When this drone hovers it points straight up, and its 1.15 kg battery then rests on a wall across the fuselage. Design that wall; 100 a year.

Datum: middle of the wing's trailing edge; x left, y aft, z up. The battery's 64 x 34 foam pad bears on the front face at y = -117.6, centred at z = 5. Behind, the 14 mm wing spar runs across at y = -107.5, z = 2. The worst load is a 5 g landing, 56 N.

The spar's bosses in the wing roots end at x = ±87, and the wall should hold them apart. Its outline follows the inside of the body shells, which are about 46 deep below and above the seam here. A hatch screw's boss comes down to z = 36 on the centreline. Keel rails, 2 thick at x = ±30.5, stand up to z = -30 and interlock at -36. Cables pass at x = ±50, z = ±16, and cooling air must reach the tail.

The spar is the stiffest thing nearby, so the wall lies straight against it: its rear face is at y = -114.6 and the tube begins at -114.5. The battery's 56 N goes through the wall into the tube almost in line, and 3 mm plywood, cut by laser, is enough.

The middle stays solid. The four 22 mm cable holes begin at x = 39, 7 mm outside the pad. Two 14 mm holes at x = ±74 save a little weight and pass a little air, but are no way for cables: they lie at z = 0, and the tube, 0.1 mm behind the wall, crosses them. Seen from the front it covers all but their lowest 2 mm; as it is round, it leaves air a gap of 4.5 mm at their lower edge. Cables must keep to the four 22 mm holes; air also passes over the wall's top.

The wall is 173.7 mm wide, so its ends space the two spar bosses with 0.15 mm for glue on each side. Its top is cut off at z = 33, 3 mm under the hatch screw's boss.

Slots 2.2 mm wide run up from the lower edge to z = -36. The wall drops over the keel rails there, which sets it upright before bonding.

CAD program (CadQuery, mm):

```python
"""Bulkhead. The battery stands on it in hover and on landing, straight over the main spar; its ends space the root ribs.

Drawn flat: its x is the aircraft's x, and its y the aircraft's z. Its z = 0 is the rear face, at the aircraft's y = -114.6, and its z points forward.
"""

import math
import cadquery as cq

SHELL = 1.0
BOND = 0.15
LINING = SHELL + BOND
FULLNESS, DRAFT = 0.66, 2  # of the fuselage's section, where 0.55 is an ellipse; its lean at the seam
FUSELAGE = [  # y, half width, belly, back
    (-594, 4, -5.5, 2), (-592.5, 12, -11, 6.5), (-588, 23, -18, 14), (-578, 35, -26, 24), (-558, 48, -36, 36), (-518, 61, -48, 50), (-466, 70, -56, 59),
    (-390, 77, -60, 65), (-304, 80, -60, 66), (-228, 80, -59, 63), (-153, 75, -54, 55), (-90, 64, -43, 42), (-10, 41, -20, 21)]
TAIL_Y = -14  # blunt end of the body
DECK_TOP, DECK_BOTTOM = 19, -16  # of the flat tail that holds the servos
BULKHEAD_Y = -117.6
FRAME_T = 3
KEEL_X = 30.5
KEEL_T = 2
HALVINGS = (-50, -36)  # heights at which the rails are halved into the middle frame and the bulkhead
FIT = 0.2  # play of bonded spigots and spars
ROOT_X = 101
SPAR_BOSS = 14
FLARE = [(124, -205, -140, 15.6, -174, -7.5), (111, -209, -144, 17, -172, -8.8), (ROOT_X, -214, -148, 19, -170, -10.8)]  # x, nose y, crest y and z, belly y and z
FAIRING = [FLARE[-1], (91, -223, -153, 22.5, -169, -14.5), (82, -238, -160, 27, -168, -19.5), (74, -255, -166, 32, -168, -25.5), (64, -268, -170, 39, -168, -34),
           (50, -274, -170, 45, -168, -42), (32, -275, -170, 47, -168, -45), (12, -275, -170, 47, -168, -45)]


def outline(x, *spans):
    """A closed section across the span at x, from the control points (y, z) of its curves; gaps between them are straight."""
    edges = []
    for span, following in zip(spans, (*spans[1:], spans[0])):
        edges.append(cq.Edge.makeBezier([cq.Vector(x, y, z) for y, z in span]))
        if math.dist(span[-1], following[0]) > 1e-6:
            edges.append(cq.Edge.makeLine(cq.Vector(x, *span[-1]), cq.Vector(x, *following[0])))
    return cq.Wire.assembleEdges(edges)


def leading_edge(nose, z, crest, top, belly, bottom):
    """The two curves of an aerofoil's nose: from the belly to the nose, and on to the crest."""
    return ([(belly, bottom), (nose + 0.3 * (belly - nose), bottom), (nose, z + 0.6 * (bottom - z)), (nose, z)],
            [(nose, z), (nose, z + 0.55 * (top - z)), (nose + 0.35 * (crest - nose), top), (crest, top)])


def run_out(y0, z0, y1, z1):
    """The curve from an aerofoil's thickest place to its tail."""
    return [(y0, z0), (y0 + 0.35 * (y1 - y0), z0), (y0 + 0.7 * (y1 - y0), z1 + 0.35 * (z0 - z1)), (y1, z1)]


def aerofoil(x, nose, crest, top, belly, bottom, tail):
    """tail: its y, and the heights of its upper and lower edge."""
    return outline(x, *leading_edge(nose, 0, crest, top, belly, bottom),
                   run_out(crest, top, tail[0], tail[1]), run_out(belly, bottom, tail[0], tail[2])[::-1])


def slopes(rows):
    """How fast each of a row's sizes changes with its first one."""
    return [[(v - u) / (b[0] - a[0]) for u, v in zip(a, b)] for a, b in zip([rows[0], *rows], [*rows[1:], rows[-1]])]


def fuselage(wall):
    wires = []
    for (y, half, belly, back), rates in zip(FUSELAGE, slopes(FUSELAGE)):
        lean = math.atan((rates[1] + rates[3]) / 2)
        y, inset = y + wall * math.sin(lean), wall * math.cos(lean)
        halves = []
        for side, high in ((1, back - inset), (-1, belly + inset)):
            wide = side * (half - inset)
            shoulder = wide - FULLNESS * high * math.tan(math.radians(DRAFT))
            corners = [(wide, 0), (shoulder, FULLNESS * high), (FULLNESS * wide, high), (-FULLNESS * wide, high), (-shoulder, FULLNESS * high), (-wide, 0)]
            p = [cq.Vector(x, y, z) for x, z in corners]
            halves.append(cq.Edge.makeSpline(
                [p[0], (p[2] + p[3]) * 0.5, p[5]],
                tangents=[(p[1] - p[0]) * 6, (p[3] - p[2]) * 3, (p[5] - p[4]) * 6],
                parameters=[0, 0.5, 1],
                scale=False,
            ))
        wires.append(cq.Wire.assembleEdges(halves))
    return cq.Solid.makeLoft(wires)


def wing_fairing(wall):
    """The blend from the fuselage to the left wing's root; at the rear it is the flat tail."""
    wires = []
    for (x, nose, crest, top, belly, bottom), rates in zip(FAIRING, slopes([FLARE[-2], *FAIRING])[1:]):
        nose, top, bottom = (v + way * wall * math.hypot(1, rates[k]) for v, way, k in ((nose, 1, 1), (top, -1, 3), (bottom, 1, 5)))
        wires.append(aerofoil(x, nose, crest, top, belly, bottom, (TAIL_Y + 2, DECK_TOP - wall, DECK_BOTTOM + wall)))
    return cq.Solid.makeLoft(wires)


def hull(wall):
    fairing = wing_fairing(wall)
    return fuselage(wall).fuse(fairing, fairing.mirror("YZ"))


def frame_outline(y):
    """The largest flat outline that fits the shells over a frame's thickness, drawn with the aircraft's z as its y."""
    body = hull(LINING)
    cuts = []
    for at in (y, y + FRAME_T):
        plane = cq.Face.makePlane(400, 400, cq.Vector(0, at, 0), cq.Vector(0, -1, 0))
        cut = plane.intersect(body).Faces()[0]
        cuts.append(cut.translate(cq.Vector(0, -at, 0)).rotate(cq.Vector(0, 0, 0), cq.Vector(1, 0, 0), -90))
    return min(cuts, key=lambda cut: cut.Area())


result = (
    cq.Workplane("XY")
    .newObject([frame_outline(BULKHEAD_Y)])
    .extrude(FRAME_T)
    .intersect(cq.Workplane("XY").rect(2 * (ROOT_X - SPAR_BOSS - BOND), 120).extrude(FRAME_T))
    .cut(cq.Workplane("XY").center(0, 33 + 60 / 2).rect(200, 60).extrude(FRAME_T))
    # ways for cables and air
    .cut(cq.Workplane("XY").rarray(100, 32, 2, 2).circle(11).extrude(FRAME_T))
    .cut(cq.Workplane("XY").pushPoints([(-74, 0), (74, 0)]).circle(7).extrude(FRAME_T))
    # rail notches
    .cut(
        cq.Workplane("XY")
        .pushPoints([(KEEL_X, HALVINGS[1] - 20 / 2), (-KEEL_X, HALVINGS[1] - 20 / 2)])
        .rect(KEEL_T + FIT, 20)
        .extrude(FRAME_T)
    )
)
```
